- Carries battery and ballast inside a hull and slides in from astern.
- Datum: hull axes, x aft, y starboard, z up.
- Hull grooves: 49.5 mm wide overall, z −45 to −42.6. Deck underside: z −4.
- Battery: 135 × 42 × 35 mm, 0.47 kg, x 226.5 to 361.5, on 2 mm pads; two 4.8 mm ties at x 244 and 326.
- Ballast: 1.44 kg under two M5 studs at x 258 and 316, y 0.
- Fixing: two M3 inserts facing aft at x 364, z 0, y −15 and −6.
- Nylon stops ahead: at x 222.1 beyond y ±14, up to z −36; at x 226.1 beyond y ±19.6, up to z −42. Stops astern: x 362.4, y ±20.6 to ±24.2.
- A head-on knock pushes about 2.3 kN forward (estimate).
- Dry; 30 a year.

One strip of 2 mm aluminium, laser-cut and bent twice, does the whole job. 5052 bends at a 2 mm inside radius without cracking.

The floor is 49 mm wide and runs in the grooves. At the front a lip, 38 mm wide, turns up to z −11 and holds the battery's end. At the back an 18 mm tab rises to z 4 for the two screws.

The knock decides the front. The floor's corners beside the lip offer only 2 × 4.9 × 2 = 20 mm² to the stops, and 2.3 kN on that is 117 MPa, too much for nylon. The lip's lower edges add 50 mm², which brings it to about 33 MPa. Lip and corners both stand 0.4 mm off their stops, so they share the load and the thin rear tab is spared.

Notches 3.5 mm deep let the ties run straight down the battery's sides. The studs clinch into 5 mm holes.

The part in build123d (millimetres):

```python
"""Battery cradle."""

from build123d import *

SHEET_T = 2
BEND_R = 2
TRAY_END = 364
CRADLE_Z = -45
CRADLE_W = 49
CRADLE_TAB = (-20, -2, 4)
CRADLE_SCREW_Y = (-15, -6)
BATTERY = (135, 42, 35)
STRAP_X = (244, 326)
STRAP_W = 4.8
PAD_T = 2
BATTERY_PLAY = 0.5
CRADLE_LIP = (38, 30)
BATTERY_X = TRAY_END - PAD_T - BATTERY_PLAY - BATTERY[0] / 2
LIP_X = BATTERY_X - BATTERY[0] / 2 - PAD_T  # the face that stops the pack in a knock on the nose
KEEL_STUDS = (258, 316)
SUBTRACT, INTERSECT = Mode.SUBTRACT, Mode.INTERSECT


def block(xs, ys, zs, mode=Mode.ADD):
    with Locations(tuple(sum(span) / 2 for span in (xs, ys, zs))):
        Box(*(abs(b - a) for a, b in (xs, ys, zs)), mode=mode)


def bend_section(plane, centre, start):
    """A quarter ring: the section of a bend of the sheet."""
    with BuildSketch(plane) as bend:
        with Locations(centre):
            Circle(BEND_R + SHEET_T)
            Circle(BEND_R, mode=SUBTRACT)
            Rectangle(10, 10, rotation=start, align=Align.MIN, mode=INTERSECT)
    return bend.sketch


floor_start, floor_end, flat = LIP_X + BEND_R, TRAY_END - BEND_R, CRADLE_Z + SHEET_T + BEND_R
left, right, top = CRADLE_TAB
with BuildPart() as sheet:
    with BuildSketch(Plane.XY.offset(CRADLE_Z)):
        with Locations(((floor_start + floor_end) / 2, 0)):
            Rectangle(floor_end - floor_start, CRADLE_W)
        with Locations(*((x, s * CRADLE_W / 2) for x in STRAP_X for s in (-1, 1))):
            Rectangle(STRAP_W + 1.2, CRADLE_W - BATTERY[1], mode=SUBTRACT)
        with Locations(*((x, 0) for x in KEEL_STUDS)):
            Circle(2.5, mode=SUBTRACT)
    extrude(amount=SHEET_T)
    extrude(bend_section(Plane.XZ, (floor_start, flat), 180), CRADLE_LIP[0] / 2, both=True)
    block((LIP_X - SHEET_T, LIP_X), (-CRADLE_LIP[0] / 2, CRADLE_LIP[0] / 2), (flat, flat + CRADLE_LIP[1]))
    extrude(bend_section(Plane.XZ.offset(-right), (floor_end, flat), -90), right - left)
    with BuildSketch(Plane.YZ.offset(TRAY_END)):
        Polygon((left, flat), (right, flat), (right, top), (left, top), align=None)
        with Locations(*((y, 0) for y in CRADLE_SCREW_Y)):
            Circle(1.8, mode=SUBTRACT)
    extrude(amount=SHEET_T)

result = sheet.part
```
